This body seals and holds the wired inside of a linear motor's moving unit.

Datum: middle of the near end, in the plane of the tooth tips; x across, y along, z up.

- Six coils, 17.4 mm square, z = 3.15 to 16.75, at y = 12, 32, 52, 77, 97 and 117, on 8 mm square teeth whose tips stay exposed.
- Yokes above, to z = 21.5, then a steel bar 7 mm wide, y = 8.5 to 120.5. Its six 7 mm square screw pads reach z = 28 and stay exposed.
- Boards beside the yokes and under the coils, with wiring round the second yoke.
- Two cables leave the far end at z = 23: 6 mm at x = −3.8, 5 mm at x = 3. Their ferruled ends lie at y = 125.5 and must not pull out.
- Mounting face within 0.03 mm of its height.
- Room: 25 × 150 mm.
- 330 V, 11 W of heat, isopropanol.
- 2,000 a year.

Resin has to reach every gap round live windings, so the body is filled epoxy, cast under vacuum round the finished inside. A mould of bolted plates suits this volume, comes apart round the part and needs no draft.

The block is 132 × 21 × 28 mm. Its width leaves 1.8 mm of resin beside the coils. The length leaves 3.3 mm before the first coil, and at the far end it grips 6.5 mm of each cable jacket, with the ferrule locked in the resin at the jacket's inner end. The pull-out force is to be tested.

Tooth tips and screw pads lie flush with the lower and upper faces. The top is ground together with the pads while the unit stands on its teeth, which sets the 28 mm height. Until then pads and resin stand 0.2 mm higher, so the mould is 28.2 mm deep inside; the model shows the ground body. Outer edges are rounded by 0.4 mm.

Resin is thin near the wiring, 0.8 mm between the two ferrules, so a first casting should be cut open there.

The model, in CadQuery:

```python
"""Forcer body."""

from math import radians, sqrt, tan
import cadquery as cq

POLE_PITCH = 15
BODY_L, BODY_W, BODY_H, BODY_R = 132, 21, 28, 0.4
TOOTH_PITCH = POLE_PITCH * 4 / 3  # three teeth span four poles; a thread stands over each tooth
FIRST_TOOTH = 12
CORE_PITCH = 3 * TOOTH_PITCH + POLE_PITCH / 3  # the second core lies 60 electrical degrees on
CORE_YS = [FIRST_TOOTH + TOOTH_PITCH + i * CORE_PITCH for i in range(2)]
TOOTH_YS = [y + i * TOOTH_PITCH for y in CORE_YS for i in (-1, 0, 1)]
STACK, TOOTH_W, TOOTH_H = 8, 8, 17  # sixteen interlocked sheets
THREAD = 4  # ISO metric M4, through the mounting bar; the carriage's screws go in 5 to 6
BAR_W = 7  # of the mounting bar, and of the square pad round each thread
BAR_H, PAD_H = 6.5, 2.5  # resin covers the bar between its pads
BAR_FROM, BAR_TO, BAR_Z = TOOTH_YS[0] - BAR_W / 2, TOOTH_YS[-1] + BAR_W / 2, BODY_H - BAR_H
YOKE_L = 2 * TOOTH_PITCH + TOOTH_W
TAIL_W, TAIL_H, TAIL_ANGLE = 13, 2, 60
TAIL_PLAY = 0.05  # their glue line
TAIL_YS = [y + side * TOOTH_PITCH / 2 for y in CORE_YS for side in (-1, 1)]
PAPER = 0.25  # slot insulation
TOOTH_PLAY, SLEEVE_R = 0.2, 0.25  # the sleeves' glue line; they pass a stack that is 0.35 too thick
BORE_W, BORE_L = STACK + 2 * TOOTH_PLAY, TOOTH_W + 2 * TOOTH_PLAY
EYE_W, EYE_L, EYE_R = BORE_W + 2 * PAPER, BORE_L + 2 * PAPER, SLEEVE_R + PAPER
BUILD = 4.25  # the layers take 4, and the rest is for their bow
COIL_H = 13.6  # a layer with its climb of one wire takes 13.35
COIL_W, COIL_L, COIL_R = EYE_W + 2 * BUILD, EYE_L + 2 * BUILD, EYE_R + BUILD
COIL_TOP = TOOTH_H - PAPER
COIL_Z = COIL_TOP - COIL_H
TAG_L, TAG_W, TAG_T, TAG_EYE = 12, 4, 0.8, 2.5  # its eye stands clear of the bar
TAG_X, TAG_Z = -7.25, BODY_H - PAD_H
TAG_YS = [sum(CORE_YS) / 2, TAIL_YS[3]]  # for the earth core, which is thus the longest, and the screen
LINK_T = 1.6
LINK_TOP = TOOTH_H + LINK_T
LINK_W, LINK_FROM, LINK_TO = (COIL_W - STACK) / 2, 2.5, 126.5
LINK_X = (LINK_W - COIL_W) / 2
LEAD_X, LEAD_Y, LEAD_HOLE = -7.4, 7.9, 1.2  # a coil's two ends rise outside it, at two of its corners
LEAD_Z, LEAD_ROOM = TOOTH_H - 4, 1.4  # here they leave its outer layer; the flat wire's ends are drawn round
STUB = 0.5  # a wire through a board is clipped so far beyond it
COIL_PADS = [(LEAD_X, y + side * LEAD_Y) for y in TOOTH_YS for side in (-1, 1)]
PHASE_JOINT, PHASE_OFFSET = (1.9, 3.4, 1.5), 4.5  # each wire is soldered flat on a land beside its coil's start
PHASE_PADS = [(LEAD_X, y - PHASE_OFFSET) for y in reversed(TOOTH_YS[3:])]  # U, V, W
HALL_FROM, HALL_TO, HALL_T, WINDOW_R = 60, 129.5, 0.8, 0.5
WINDOW_GAP = 1.85  # resin runs past three sides of a tooth; the fourth locates the board along the travel
HALL_TOP = COIL_Z - 2 * PAPER  # two washers part its 5 V circuit from the winding
HALL_Z = HALL_TOP - HALL_T
SENSOR_YS = [y + TOOTH_PITCH / 2 for y in TOOTH_YS[3:]]
CAPACITOR_X = 2.2
SENSOR_ROOM, CAPACITOR_ROOM = (2, 1.2, 0.6), (0.8, 1.7, 0.7)
SIGNAL_PITCH, SIGNAL_Y = 1.4, sum(CORE_YS) / 2  # the signal wires come down between the cores
HALL_HOLE, HALL_PAD = 0.6, 0.95  # plated holes, for these wires and the thermistors' leads
SIGNAL_PADS = [((i - 0.5) * SIGNAL_PITCH, SIGNAL_Y) for i in range(7)]  # thermistors, 0 V, 5 V, three Hall signals
PTC_W, PTC_T, PTC_L, PTC_X, PTC_LEAD = 3, 2, 8, -2.4, 0.4
PTC_REACH = (COIL_L + PTC_T) / 2
PTC_SIDES = {2: 1, 3: -1, 5: 1}  # the coil, and its free face along y
PTC_YS = [TOOTH_YS[coil] + side * PTC_REACH for coil, side in PTC_SIDES.items()]
PTC_PADS = [(PTC_X + side * SIGNAL_PITCH / 2, y) for y in PTC_YS for side in (1, -1)]
MOTOR_CABLE_D, MOTOR_CABLE_X = 6, -3.8
SIGNAL_CABLE_D, SIGNAL_CABLE_X = 5, 3
CABLE_Z = 23
CABLE_GRIP = 6.5  # jacket, roughened and cast into the resin
FERRULE_L, FERRULE_WALL = 3, 0.25  # crimped on jacket and turned-back screen; the resin locks it
ROOT_Y = BODY_L - CABLE_GRIP
MOTOR_ROOT, SIGNAL_ROOT = cq.Vector(MOTOR_CABLE_X, ROOT_Y, CABLE_Z), cq.Vector(SIGNAL_CABLE_X, ROOT_Y, CABLE_Z)
POWER_WIRE, POWER_BUNDLE = 1.2, 2.4  # across one core, and across two or three
SIGNAL_BUNDLE = 3  # seven cores in a braided glass sleeve, which the resin soaks
WIRE_BEND, SLEEVE_BEND = 4, 8
WIRE_PLAY = 0.1  # a dressed wire strays so far from its line
SWING_FROM, SWING_TO = ROOT_Y - 1.7, ROOT_Y - 4.7  # they swing out round the yoke's end
BRANCH_FROM, BRANCH_TO = 3, 4  # a single core's two corners: past its fork, and ahead of its joint
BARE, BARE_D = 1, 0.8  # the insulation stops short of a joint; across a power core's tinned strands
FAN_X, FAN_FROM, FAN_TO = SIGNAL_PADS[3][0], 15, 6  # between these heights the signal cores part
TACK_YS = (TAIL_YS[3], TAIL_YS[2])
POWER_TACKS = [cq.Vector(-(STACK + POWER_BUNDLE) / 2, y, CABLE_Z) for y in TACK_YS]
SIGNAL_TACKS = [cq.Vector((STACK + SIGNAL_BUNDLE) / 2, y, CABLE_Z) for y in TACK_YS]
EARTH_EYE, SCREEN_EYE = [cq.Vector(TAG_X, y, TAG_Z + TAG_T / 2) for y in TAG_YS]
SCREEN_JOINT = MOTOR_ROOT + cq.Vector(-(MOTOR_CABLE_D + BARE_D) / 2 - FERRULE_WALL, BARE, 0)  # on the ferrule's flank
OFF_LAND, OFF_EYE = cq.Vector(0, 2, 1).normalized(), cq.Vector(0, 1, -1).normalized()  # the way a core leaves its joint
BEAD_Z = BAR_Z - 0.2
POWER_BEAD, SCREEN_BEAD, SIGNAL_BEAD = (3.2, 43, 3.2), (4.8, 20.5, TAG_Z - BEAD_Z), (3.7, 60, 3.4)
ON_FLOOR = (True, True, False)
FROM_END = (True, False, False)
CORE_PLACES = [cq.Location((0, y, 0)) for y in CORE_YS]
BAR_PLACE = cq.Location((0, 0, BAR_Z))
WASHER_PLACES = [*[cq.Location((0, y, z)) for z in (COIL_TOP, COIL_Z - PAPER) for y in TOOTH_YS],
                 *[cq.Location((0, y, HALL_TOP)) for y in TOOTH_YS[2:]]]
COIL_PLACES = [cq.Location((0, y, COIL_Z)) for y in TOOTH_YS]
TAG_PLACES = [cq.Location((TAG_X, y, TAG_Z)) for y in TAG_YS]
LINK_PLACE = cq.Location((0, 0, TOOTH_H))
HALL_PLACE = cq.Location((0, 0, HALL_Z))
PTC_PLACES = [cq.Location((PTC_X, y, HALL_TOP)) for y in PTC_YS]
MOTOR_END, SIGNAL_END = [cq.Location(root, cq.Vector(1, 0, 0), -90) for root in (MOTOR_ROOT, SIGNAL_ROOT)]


def wire_path(*corners, radius=WIRE_BEND):
    """The centre line of a wire, with its corners rounded."""
    edges, start = [], corners[0]
    for before, corner, after in zip(corners, corners[1:], corners[2:]):
        come, leave = (corner - before).normalized(), (after - corner).normalized()
        reach = radius * tan(come.getAngle(leave) / 2)
        bend_from, bend_to = corner - come * reach, corner + leave * reach
        edges += [cq.Edge.makeLine(start, bend_from), cq.Edge.makeTangentArc(bend_from, come, bend_to)]
        start = bend_to
    return cq.Wire.assembleEdges([*edges, cq.Edge.makeLine(start, corners[-1])])


def swing(root, tack):
    """The way from a jacket's end round the end of the yoke."""
    return wire_path(root, cq.Vector(root.x, SWING_FROM, CABLE_Z), cq.Vector(tack.x, SWING_TO, CABLE_Z), tack)


def branch(fork, joint, out):
    """The way of a single core, as far as its insulation goes."""
    return wire_path(fork, fork - cq.Vector(0, BRANCH_FROM, 0), joint + out * BRANCH_TO, joint + out * BARE)


def drop(tack):
    """The way of the signal cores down between the two middle coils."""
    return wire_path(tack, cq.Vector(tack.x, SIGNAL_Y, CABLE_Z),
                     *[cq.Vector(FAN_X, SIGNAL_Y, z) for z in (FAN_TO, HALL_TOP + BARE)],
                     radius=SLEEVE_BEND)


U_LAND, V_LAND, W_LAND = [cq.Vector(x, y, LINK_TOP) for x, y in PHASE_PADS]
POWER_RUNS = [("strip", "U", branch(MOTOR_ROOT, U_LAND, OFF_LAND), POWER_WIRE),
              ("strip", "tack1", swing(MOTOR_ROOT, POWER_TACKS[0]), POWER_BUNDLE),
              ("tack1", "V", branch(POWER_TACKS[0], V_LAND, OFF_LAND), POWER_WIRE),
              ("tack1", "tack2", wire_path(*POWER_TACKS), POWER_BUNDLE),
              ("tack2", "W", branch(POWER_TACKS[1], W_LAND, OFF_LAND), POWER_WIRE),
              ("tack2", "PE", branch(POWER_TACKS[1], EARTH_EYE, OFF_EYE), POWER_WIRE)]
SIGNAL_RUNS = [("strip", "tack1", swing(SIGNAL_ROOT, SIGNAL_TACKS[0]), SIGNAL_BUNDLE),
               ("tack1", "tack2", wire_path(*SIGNAL_TACKS), SIGNAL_BUNDLE),
               ("tack2", "hall", drop(SIGNAL_TACKS[1]), SIGNAL_BUNDLE)]
SCREEN_RUN = ("ferrule", "tag", branch(SCREEN_JOINT - cq.Vector(0, BARE, 0), SCREEN_EYE, OFF_EYE), POWER_WIRE)


def dovetail(play=0):
    """Corners of a dovetail that stands on its neck, smaller than its slot by play."""
    height, slope = TAIL_H - play, tan(radians(TAIL_ANGLE))
    neck = TAIL_W / 2 - TAIL_H / slope - play
    head = neck + height / slope
    return [(-neck, 0), (neck, 0), (head, height), (-head, height)]


def rounded_block(width, length, height, radius):
    """A block on the floor with its upright edges rounded."""
    return cq.Workplane().box(width, length, height, centered=ON_FLOOR).edges("|Z").fillet(radius)


def make_core():
    core = cq.Workplane(origin=(0, 0, TOOTH_H)).box(STACK, YOKE_L, BAR_Z - TOOTH_H, centered=ON_FLOOR)
    core = core.union(cq.Workplane().rarray(1, TOOTH_PITCH, 1, 3).box(STACK, TOOTH_W, TOOTH_H, centered=ON_FLOOR))
    for y in (-TOOTH_PITCH / 2, TOOTH_PITCH / 2):
        core = core.union(cq.Workplane("YZ", origin=(0, y, BAR_Z))
                          .polyline(dovetail(TAIL_PLAY)).close().extrude(STACK / 2, both=True))
    return core


def make_mounting_bar():
    threads = [(0, y) for y in TOOTH_YS]
    bar = cq.Workplane(origin=(0, BAR_FROM, 0)).box(BAR_W, BAR_TO - BAR_FROM, BAR_H - PAD_H, centered=FROM_END)
    bar = bar.union(cq.Workplane().pushPoints(threads).box(BAR_W, BAR_W, BAR_H, centered=ON_FLOOR))
    for y in TAIL_YS:
        bar = bar.cut(cq.Workplane("YZ", origin=(0, y, 0)).polyline(dovetail()).close().extrude(BAR_W / 2, both=True))
    return bar.cut(cq.Workplane().pushPoints(threads).circle(THREAD / 2).extrude(BAR_H))


def make_coil_washer():
    # the paper gives, grips the tooth and shuts the glue in
    return (rounded_block(COIL_W, COIL_L, PAPER, COIL_R)
            .cut(cq.Workplane().box(STACK, TOOTH_W, PAPER, centered=ON_FLOOR)))


def make_tooth_sleeve():
    return rounded_block(EYE_W, EYE_L, COIL_H, EYE_R).cut(rounded_block(BORE_W, BORE_L, COIL_H, SLEEVE_R))


def make_coil():
    return rounded_block(COIL_W, COIL_L, COIL_H, COIL_R).cut(rounded_block(EYE_W, EYE_L, COIL_H, EYE_R))


def make_link_board():
    return (cq.Workplane(origin=(LINK_X, LINK_FROM, 0)).box(LINK_W, LINK_TO - LINK_FROM, LINK_T, centered=FROM_END)
            .cut(cq.Workplane().pushPoints(COIL_PADS).circle(LEAD_HOLE / 2).extrude(LINK_T)))


def make_hall_board():
    windows = (cq.Workplane().pushPoints([(0, y + WINDOW_GAP / 2) for y in TOOTH_YS[3:]])
               .box(STACK + 2 * WINDOW_GAP, TOOTH_W + WINDOW_GAP, HALL_T, centered=ON_FLOOR)
               .edges("|Z").fillet(WINDOW_R))
    return (cq.Workplane(origin=(0, HALL_FROM, 0)).box(COIL_W, HALL_TO - HALL_FROM, HALL_T, centered=FROM_END)
            .cut(windows)
            .cut(cq.Workplane().pushPoints(SIGNAL_PADS + PTC_PADS).circle(HALL_HOLE / 2).extrude(HALL_T)))


def make_thermistor():
    leads = cq.Workplane().rarray(SIGNAL_PITCH, 1, 2, 1).circle(PTC_LEAD / 2).extrude(-HALL_T - STUB)
    return (cq.Workplane().box(PTC_W, PTC_T, PTC_L, centered=ON_FLOOR)
            .edges("|Y and >Z").fillet(PTC_W / 3)
            .union(leads))


def make_earth_tag():
    return (cq.Workplane().moveTo((TAG_L - TAG_W) / 2, 0).slot2D(TAG_L, TAG_W).extrude(TAG_T)
            .cut(cq.Workplane().circle(TAG_EYE / 2).extrude(TAG_T)))


def make_ferrule(cable_d):
    return cq.Workplane().circle(cable_d / 2 + FERRULE_WALL).circle(cable_d / 2).extrude(FERRULE_L)


def make_motor_ferrule():
    return make_ferrule(MOTOR_CABLE_D)


def make_signal_ferrule():
    return make_ferrule(SIGNAL_CABLE_D)


def potted_pieces():
    """The copies of each piece that the resin is cast round, at their places in the forcer."""
    pieces = {"core": (make_core(), CORE_PLACES), "bar": (make_mounting_bar(), [BAR_PLACE]),
              "washer": (make_coil_washer(), WASHER_PLACES), "sleeve": (make_tooth_sleeve(), COIL_PLACES),
              "coil": (make_coil(), COIL_PLACES), "thermistor": (make_thermistor(), PTC_PLACES),
              "link_board": (make_link_board(), [LINK_PLACE]), "hall_board": (make_hall_board(), [HALL_PLACE]),
              "motor_ferrule": (make_motor_ferrule(), [MOTOR_END]),
              "signal_ferrule": (make_signal_ferrule(), [SIGNAL_END]), "tag": (make_earth_tag(), TAG_PLACES)}
    return {name: cq.Workplane().newObject([piece.val().moved(place) for place in places])
            for name, (piece, places) in pieces.items()}


def wiring_room():
    """The room that cable ends, wires, glue, solder joints and the Hall board's parts take in the resin."""
    left, right = SIGNAL_PADS[0][0] - HALL_PAD / 2, SIGNAL_PADS[-1][0] + HALL_PAD / 2
    room = cq.Workplane()
    for end, d in ((MOTOR_END, MOTOR_CABLE_D), (SIGNAL_END, SIGNAL_CABLE_D)):
        room = room.union(cq.Workplane(cq.Plane(end)).circle(d / 2).extrude(CABLE_GRIP))
    for _, _, path, d in [*POWER_RUNS, *SIGNAL_RUNS, SCREEN_RUN]:
        start = cq.Plane(path.startPoint(), normal=path.tangentAt(0))
        room = room.union(cq.Workplane(start).circle(d / 2 + WIRE_PLAY).sweep(path, transition="transformed"))
    for side, (width, length, height) in ((-1, POWER_BEAD), (-1, SCREEN_BEAD), (1, SIGNAL_BEAD)):
        room = room.union(cq.Workplane(origin=(side * (BAR_W + width) / 2, ROOT_Y - length, BEAD_Z))
                          .box(width, length, height, centered=FROM_END))
    # the parted signal cores as one fan and its stem
    room = room.union(cq.Workplane("XZ", origin=(0, SIGNAL_Y, 0))
                      .polyline([(left, FAN_TO), (left, HALL_TOP), (right, HALL_TOP), (right, FAN_TO),
                                 (FAN_X, FAN_FROM)])
                      .close().extrude(HALL_PAD / 2, both=True))
    room = room.union(cq.Workplane(origin=(FAN_X, SIGNAL_Y, HALL_TOP))
                      .circle(SIGNAL_BUNDLE / 2 + WIRE_PLAY).extrude(BARE))
    room = room.union(cq.Workplane(origin=(0, 0, LINK_TOP)).pushPoints(PHASE_PADS)
                      .box(*PHASE_JOINT, centered=ON_FLOOR))
    room = room.union(cq.Workplane(origin=(0, 0, TAG_Z - BARE)).pushPoints([(TAG_X, y) for y in TAG_YS])
                      .circle(TAG_EYE / 2).extrude(BARE + TAG_T))
    room = room.union(cq.Workplane(origin=SCREEN_JOINT.toTuple()).box(POWER_WIRE, 2 * BARE, POWER_WIRE))
    room = room.union(cq.Workplane(origin=(0, 0, LEAD_Z)).pushPoints(COIL_PADS)  # flat against the coil's corner
                      .polygon(4, LEAD_ROOM * sqrt(2)).extrude(LINK_TOP + STUB - LEAD_Z))
    room = room.union(cq.Workplane(origin=(0, 0, HALL_Z - STUB)).pushPoints(SIGNAL_PADS + PTC_PADS)
                      .circle(HALL_HOLE / 2).extrude(HALL_T + STUB))
    for x, size in ((0, SENSOR_ROOM), (CAPACITOR_X, CAPACITOR_ROOM)):
        room = room.union(cq.Workplane(origin=(0, 0, HALL_TOP)).pushPoints([(x, y) for y in SENSOR_YS])
                          .box(*size, centered=ON_FLOOR))
    return room


inside = [*potted_pieces().values(), wiring_room()]
body = cq.Workplane().box(BODY_W, BODY_L, BODY_H, centered=FROM_END).edges().fillet(BODY_R)
for placed in inside:
    body = body.cut(placed)
for y in TAIL_YS:
    body = body.cut(cq.Workplane("YZ", origin=(0, y, BAR_Z))
                    .polyline(dovetail()).close().extrude(BAR_W / 2, both=True))

# the plugged threads and the glue lines take no resin
result = cq.Workplane(obj=max(body.solids().vals(), key=lambda solid: solid.Volume()))
```
